The free end of an elevator's ball screw runs in a small ball bearing just above an aluminium deck. Design the housing that steadies this bearing.

- Bearing: 19 mm outside, 6 mm wide, held on the screw. It sits 7 to 13 mm above the deck.
- The far end of the screw is fixed, about 220 mm away. Screw and frame are steel and aluminium and work from 15 to 55 °C, so the bearing must be free to move along its axis.
- It carries no thrust. The screw turns at 750 rpm.
- The deck has two M4 threads, 33 mm apart, with the screw's axis midway.
- The housing must be able to follow the screw's true line before it is tightened.
- An 8 mm key hole in the deck must stay open. Its centre is 20.9 mm from the axis, 55.6° round from the line of the threads.
- An M5 screw's head, 8.5 mm across and 5 mm high, stands on the deck. Its centre is 25.16 mm from the axis, 26.5° round from the other end of that line, the same way round. The screw's hole is 5.5 mm, so the head may stand 0.25 mm off that centre.
- Clean, dry air; 200 a year.

This bearing should hold the screw sideways and nothing else. Aluminium grows more than steel by about 12 millionths per kelvin, so over 220 mm and 40 K the bearing shifts 0.1 mm. A plain bore right through, 19.02 mm, lets it slide. A shoulder could load the screw instead.

The housing is 14 mm high. Less the 0.6 mm lead-in, the straight bore ends 13.4 mm above the deck, 0.4 mm past the bearing, which covers the shift. The lead-in is at both ends.

It is milled from 6061-T6 flat bar and bored, then anodised with the seat masked so that the coating does not tighten the fit.

The outline is a slot shape, 44 x 26 mm, long enough for the two screws. It leaves 3.5 mm of wall beside the bearing and clears the key hole by 0.4 mm and the M5 screw's head by 0.3 mm. Square ends would hit that head. The screw holes are 4.5 mm, so the housing can move 0.25 mm each way while the screw is turned by hand, and is then tightened.

Towards the M5 screw that is not sure. Its head may stand 0.25 mm nearer, and then stops the housing after 0.06 mm, short of the screw's true line. The length must come down from 44 to 43 mm: the gap is then 0.7 mm, more than the 0.5 mm that housing and head can take up between them, and 2.75 mm is left beyond each screw hole.

The part in FreeCAD (millimetres):

```python
"""Tail housing."""

import math
import FreeCAD as App
import Part
from FreeCAD import Vector

CLEAR = {2: 2.4, 2.5: 2.7, 3: 3.4, 4: 4.5, 5: 5.5, 6: 6.6}
EDGE_BREAK = 0.4
LEAD_IN = 0.6
TAIL_BEARING = (6, 10.2, 19, 6)
SEAT_PLAY = 0.02  # of an outer ring that slides in its seat
TAIL_L = 44
TAIL_W = 26
TAIL_H = 14
TAIL_SCREW_SPAN = 33
UP = Vector(0, 0, 1)


def ring_of(circle, count, z=0, start=0, about=(0, 0)):
    """Points on a bolt circle."""
    turns = [math.radians(start + 360 * k / count) for k in range(count)]
    return [Vector(about[0] + circle / 2 * math.cos(t), about[1] + circle / 2 * math.sin(t), z) for t in turns]


def drill(piece, spots, way, d, depth):
    return piece.cut([Part.makeCylinder(d / 2, depth, spot, way) for spot in spots])


def bore(piece, spot, way, d, depth, through=False):
    """A seat with a lead-in at its mouth, and at its far end if it goes through."""
    piece = drill(piece, [spot], way, d, depth)
    piece = piece.cut(Part.makeCone(d / 2 + LEAD_IN, d / 2, LEAD_IN, spot, way))
    if through:
        piece = piece.cut(Part.makeCone(d / 2 + LEAD_IN, d / 2, LEAD_IN, spot + way * depth, way * -1))
    return piece


def break_edges(piece):
    """Chamfers the outlines of the first and the last face along the z axis."""
    edges = [e for e in piece.Edges if e.BoundBox.ZLength < 0.01]
    return piece.makeChamfer(EDGE_BREAK, edges)


TAIL_PATTERN = ring_of(TAIL_SCREW_SPAN, 2)

r = TAIL_W / 2
x = TAIL_L / 2 - r
outline = Part.Wire([
    Part.LineSegment(Vector(-x, -r, 0), Vector(x, -r, 0)).toShape(),
    Part.Arc(Vector(x, -r, 0), Vector(x + r, 0, 0), Vector(x, r, 0)).toShape(),
    Part.LineSegment(Vector(x, r, 0), Vector(-x, r, 0)).toShape(),
    Part.Arc(Vector(-x, r, 0), Vector(-x - r, 0, 0), Vector(-x, -r, 0)).toShape(),
])
housing = Part.Face(outline).extrude(UP * TAIL_H)
housing = break_edges(housing)
housing = bore(housing, Vector(0, 0, 0), UP, TAIL_BEARING[2] + SEAT_PLAY, TAIL_H, through=True)  # the bearing floats along it
housing = drill(housing, TAIL_PATTERN, UP, CLEAR[4], TAIL_H)

result = housing
Part.show(result)
```
